A small ring magnet at the rear end of a motor shaft tells the controller where the rotor stands. It needs a mount.

- The shaft's tail is stainless steel, 6.019 to 6.027 mm across and 4 mm long from its shoulder.
- The magnet is 10 mm inside, 16 mm outside and 3 mm thick. Its outer face lies level with the shaft's end, 1 mm from the sensors.
- A spring washer of 16.5 mm bore surrounds the first 0.3 mm beyond the shoulder.
- The mount must not turn on the shaft between 20 and 115 °C, or the timing is lost.
- It must not draw off the magnet's field.
- Yearly need: 20,000.

Steel would draw off the ring's field, so the carrier is turned from C360 brass, which is non-magnetic and cuts fast from bar.

It is held by a press fit alone. The bore is reamed to 6 mm H6, so it is at least 0.011 mm tight. Brass grows more than the shaft: 6 × 10.2e-6 × 95 K = 0.006 mm at 115 °C, which leaves 0.005 mm of grip. The bore has a 0.3 mm lead-in at the shoulder end.

A flange 14 mm across and 1 mm thick sets the magnet's height. With the 3 mm ring on it, the outer face comes level with the shaft's end. The flange clears the spring washer by 1.25 mm all round.

The magnet's seat is 9.9 mm across, which leaves 0.05 mm for glue. The ring is glued on after pressing, so the brass can't swell against the brittle magnet.

The part in build123d (millimetres):

```python
"""Ring carrier."""

from build123d import *

EDGE = 0.3  # broken edges and lead-ins
GLUE = 0.05
TAIL_D = 6
SENSOR_RING = (10, 16, 3)
CARRIER_D, CARRIER_FLANGE = 14, 1  # clear of the wave washer


def outline(*corners, plane=Plane.XY):
    """A sketch through corners (u, v), or (u, v, radius) where they are rounded."""
    with BuildSketch(plane) as drawn:
        with BuildLine():
            Polyline([corner[:2] for corner in corners], close=True)
        make_face()
        for u, v, radius in (corner for corner in corners if len(corner) == 3):
            fillet(drawn.vertices().sort_by_distance((u, v, 0))[0], radius)
    return drawn.sketch


def section(*corners):
    """Half of a round piece's section, through corners (r, z)."""
    return outline(*corners, plane=Plane.XZ)


bore, hub, flange, end = TAIL_D / 2, SENSOR_RING[0] / 2 - GLUE, CARRIER_D / 2, CARRIER_FLANGE + SENSOR_RING[2]
with BuildPart() as carrier:
    revolve(section((bore, EDGE), (bore + EDGE, 0), (flange, 0), (flange, CARRIER_FLANGE), (hub, CARRIER_FLANGE), (hub, end), (bore, end)), Axis.Z)

result = carrier.part
```
